- Cushion in the cuff that lifts a worker's upper arm; left and right cuffs use the same one.
- The padded part of the shell's inside, from that part's upper end: 40 mm straight, a 175° bend of 59 mm radius, 9 mm straight. The shell is up to 69 mm wide.
- Between shell and cushion lie 0.5 mm of hook tape and 1 mm of cloth; 1 mm of lining covers the side toward the arm.
- Arms up to 350 mm round must fit.
- Edge tape stands 1.5 mm off the cushion and laps 6 mm onto it. With the tape, the pad ends level with the straights.
- Two screws with 12 mm washers stand 3.2 mm off the shell, 14 and 36 mm from the padded part's upper end, 22 mm to one side of the middle; the side differs between left and right.
- Load: 50 N. Sweat, washing.
- 1,000 a year.

A 350 mm arm is 111 mm across. The shell is 118 mm inside, and the layers other than foam take 2.5 mm per side. 5 mm of foam leaves 103 mm, so arms up to 320 mm round fit without squeezing. The largest is 8 mm too wide and fits snugly: the foam gives a little, and the arm goes oval toward the shell's open side, at most to 103 by 120 mm.

EVA foam stands washing and springs back. It is cut flat on a steel-rule die and laid into the shell. At 70 mm it is slightly wider than the shell, so that no hard edge meets the arm. The flat length is 38.5 + 168 + 7.5 = 214 mm, which leaves 1.5 mm for the tape at each end. Corners of 7 mm let the tape run round.

The screw heads would be felt through the foam, so it has 13 mm holes over them. There are four, 22 mm either side of the middle, though each cuff uses two: one die then serves both arms. The holes stay 6 mm from the end, where the tape's lap stops.

The part in build123d (millimetres):

```python
"""Cuff foam, bent as it lies in the shell. z is up, with the padded part's upper end at z = 25; x = 0 is the middle of the width,
and along the 40 mm straight the shell's inside is at y = 26."""

from copy import copy
from math import acos, atan, copysign, cos, degrees, radians, sin, tan
from build123d import *

CLOTH, WEB, TAPE = 1, 1.5, 0.5
BINDING_BULGE = 1
BOUND = BINDING_BULGE + TAPE
BAR_D = 3
BAR_R = (BAR_D + WEB) / 2  # a strap's middle round a bar
SLOT_Z = 11
CUFF_SCREW = 22
CUFF_WASHER = (4.3, 12, 1)
CUFF_PAD_W = 70
ARM_D = 103
CUFF_T = 3.5
CUFF_FOAM = 5
CUFF_PAD_T = CUFF_FOAM + 2 * CLOTH
CUFF_R = ARM_D / 2 + CUFF_PAD_T + TAPE + CUFF_T
CUFF_SIDE, CUFF_TOP, CUFF_DROP, CUFF_WRAP, CUFF_LIP, CUFF_CORNER = 22.5, 25, 15, 175, 9, 7


def bend(angle, radius, skew):
    """From the start of a strip's bend to its end. The bend's line is turned by skew from square across."""
    centre, drift = copysign(radius, angle), -tan(radians(skew)) * radius * radians(abs(angle))
    return Rot(Z=skew) * Pos(0, drift, centre) * Rot(Y=-angle) * Pos(Z=-centre) * Rot(Z=-skew)


class Course:
    """The way of a straight strip's middle, as runs and bends: x along it, z off its face."""

    def __init__(self, start, width, thick=WEB):
        self.start, self.end, self.width, self.thick = start, start, width, thick
        self.runs, self.bends = [0], []

    def run(self, length):
        on = copy(self)
        on.runs, on.end = [*self.runs[:-1], self.runs[-1] + length], self.end * Pos(X=length)
        return on

    def turn(self, angle, radius, skew=0):
        on = copy(self)
        on.runs, on.bends, on.end = [*self.runs, 0], [*self.bends, (angle, radius, skew)], self.end * bend(angle, radius, skew)
        return on

    def back(self):
        """The same strip, to be carried on from its other end."""
        on = copy(self)
        on.start, on.end, on.runs, on.bends = self.end * Rot(Z=180), self.start * Rot(Z=180), self.runs[::-1], self.bends[::-1]
        return on

    def onto(self, face, radius):
        """Runs on until it meets the XY plane of face, and bends into it."""
        plane = Plane(self.end.inverse() * face)
        n = plane.z_dir
        skew, angle = atan(n.Y / n.X), copysign(acos(n.Z), -n.X)
        return self.run(plane.origin.dot(n) / n.X - radius * tan(abs(angle) / 2) / cos(skew)).turn(degrees(angle), radius, degrees(skew))

    def down_to(self, height):
        return self.run((height - self.end.position.Z) / Plane(self.end).x_dir.Z)

    def tail(self, length):
        """Round the bar of an adjuster, with a free end to pull."""
        return self.turn(180, BAR_R).run(length)

    def doubled(self, *angles):
        """The same, with a long end that lies back along the strap, so far round each of its bends."""
        course = self.tail(self.runs[-1])
        for angle, (_, radius, _), length in zip(angles, self.bends[::-1], [*self.runs[-2:-len(angles) - 1:-1], 4]):
            course = course.turn(angle, radius + 2 * BAR_R).run(length)
        return course

    def eye(self, lap=8, closing=25):
        """Round a bar and back onto itself, where it is bar-tacked."""
        drop = 2 * BAR_R * cos(radians(closing)) - WEB - 0.2
        return self.turn(180 + closing, BAR_R).run(drop / sin(radians(closing))).turn(-closing, BAR_R).run(lap)

    def at(self, way):
        """The place so far along it."""
        here = self.start
        for length, (angle, radius, skew) in zip(self.runs, self.bends):
            arc = radius * radians(abs(angle)) / cos(radians(skew))
            if way <= length:
                break
            if way <= length + arc:
                return here * Pos(X=length) * bend(angle * (way - length) / arc, radius, skew)
            here, way = here * Pos(X=length) * bend(angle, radius, skew), way - length - arc
        return here * Pos(X=way)


def round_arm(inward, width, thick, ear=0):
    """A layer of the cuff whose middle lies so far inside the shell's outer face, and which is longer than the padding by ear at each end."""
    start = Plane((0, CUFF_SIDE + inward, CUFF_TOP + ear), x_dir=(0, 0, -1), z_dir=(0, 1, 0)).location
    return Course(start, width, thick).run(CUFF_TOP + ear + CUFF_DROP).turn(CUFF_WRAP, CUFF_R - inward).run(CUFF_LIP + ear)


CUFF_BACKING, CUFF_PAD, CUFF_LINING = (round_arm(CUFF_T + TAPE + inward, CUFF_PAD_W, thick, -BOUND)
                                       for inward, thick in ((CLOTH / 2, CLOTH), (CUFF_PAD_T / 2, CUFF_FOAM), (CUFF_PAD_T - CLOTH / 2, CLOTH)))
CUFF_HOLES = [Pos(x, CUFF_SIDE, z) * Rot(X=-90) for x in (-CUFF_SCREW, CUFF_SCREW) for z in (-SLOT_Z, SLOT_Z)]


def flat_corners(course, k, nose=None):
    """The corners of a strip's k-th flat, between its bend lines. nose: (along, across) cut off the far end's corners."""
    skews = [0, *(skew for _, _, skew in course.bends), 0]
    half, length = course.width / 2, course.runs[k]
    before, after = (half * tan(radians(skew)) for skew in skews[k:k + 2])
    far = [(length + after, -half), (length - after, half)]
    if nose and k == len(course.bends):
        far = [(length - nose[0], -half), (length, nose[1] - half), (length, half - nose[1]), (length - nose[0], half)]
    return [(-before, half), (before, -half), *far]


def stretches(course, corner, nose):
    """The solids of a strip's flats and bends, one after the other."""
    here = course.start
    for k, length in enumerate(course.runs):
        with BuildPart() as stretch:
            with BuildSketch(Plane.XY.offset(-course.thick / 2)) as flat:
                Polygon(*flat_corners(course, k, nose), align=None)
                if corner and k in (0, len(course.bends)):
                    ends = flat.vertices().sort_by(Axis.X)
                    fillet(ends[-2:] if k else ends[:2], corner)
            extrude(amount=course.thick)
        yield here * stretch.solid()
        here = here * Pos(X=length)
        for angle, radius, skew in course.bends[k:k + 1]:
            cut = Face.make_rect(course.width / cos(radians(skew)), course.thick, Plane.YZ).moved(Rot(Z=skew))
            with BuildPart() as stretch:
                if abs(skew) < 0.001:
                    revolve(cut, Axis((0, 0, copysign(radius, angle)), (0, -angle, 0)), abs(angle))
                else:
                    steps = 4 + round(abs(angle) / 12)
                    loft([cut.moved(bend(angle * n / steps, radius, skew)) for n in range(steps + 1)])
            yield here * stretch.solid()
            here = here * bend(angle, radius, skew)


PAD_HOLES = [(place, CUFF_WASHER[1] + 1) for place in CUFF_HOLES]
course = CUFF_PAD
corner = CUFF_CORNER
nose = None
holes = PAD_HOLES

first, *rest = stretches(course, corner, nose)
with BuildPart() as piece:
    add(first.fuse(*rest, glue=True, tol=0.001))
    for place, d in holes:
        with Locations(place):
            Cylinder(d / 2, 30, mode=Mode.SUBTRACT)

result = piece.part
```
